- Follows a curved track in a plastic side wall and so sets the angle of a mop wringer's pressing jaw.
- Datum: the end face of the jaw's boss, measured outward.
- Jaw: a moulded bore, 7.0 mm at the face and slightly tapered, 12.3 mm deep. The pin must stay in it without turning loose.
- Track: a slot 10.8 mm wide. The wall begins 0.5 to 1.3 mm from the face and ends at about 5.6 mm.
- A moving arm passes 6.1 mm from the face and must not be touched.
- Load: about 180 N sideways when the mop is bunched 10 mm off the jaw's pivot. The pin slides along the track and back at every wring, 100,000 times.
- Runs wet, with detergent and little grease.
- Four to a wringer: 120,000 a year.

Sliding on polypropylene, wet and hardly greased, points to acetal, and the quantity to injection moulding. The head is 10 mm across, which leaves 0.8 mm of play in the track. It is 5 mm long: it fills most of the wall's thickness and stops 1.1 mm short of the passing arm. That arm also keeps the pin from working out. Under 180 N the head bears on the track with less than 6 MPa.

The shank is 12 mm long and 7.1 mm at the shoulder, 0.1 mm over the bore, so it presses in and holds by itself. It tapers by 0.6° like the bore, and its end is rounded to start easily. A 3 mm hole runs through the whole pin and thins the wall for moulding, to about 2 mm in the shank and 3.5 mm in the head.

The model, in CadQuery:

```python
"""Guide pin. Its shank is pressed into a jaw; its head slides in the track, and the rack's arm lies behind it."""

import math
import cadquery as cq

SEAT_DRAFT = 0.6
PIN_D = 10
HEAD_L, SHANK_D, SHANK_L, GUIDE_BORE = 5, 7, 12, 3  # guide pins


def slope(angle):
    return math.tan(math.radians(angle))


shank = SHANK_D / 2 + 0.05
bore = GUIDE_BORE / 2
pin = (
    cq.Workplane("XZ")
    .polyline([
        (bore - (HEAD_L + SHANK_L) * slope(SEAT_DRAFT), -SHANK_L),
        (shank - SHANK_L * slope(SEAT_DRAFT), -SHANK_L),
        (shank, 0),
        (PIN_D / 2, 0),
        (PIN_D / 2, HEAD_L),
        (bore, HEAD_L),
    ])
    .close()
    .revolve(360, (0, 0, 0), (0, 1, 0))
)

# the outer rims of the shank's end and of the head
pin = pin.faces("<Z").edges(cq.selectors.RadiusNthSelector(-1)).fillet(0.8)
pin = pin.faces(">Z").edges(cq.selectors.RadiusNthSelector(-1)).fillet(0.5)

result = pin
```
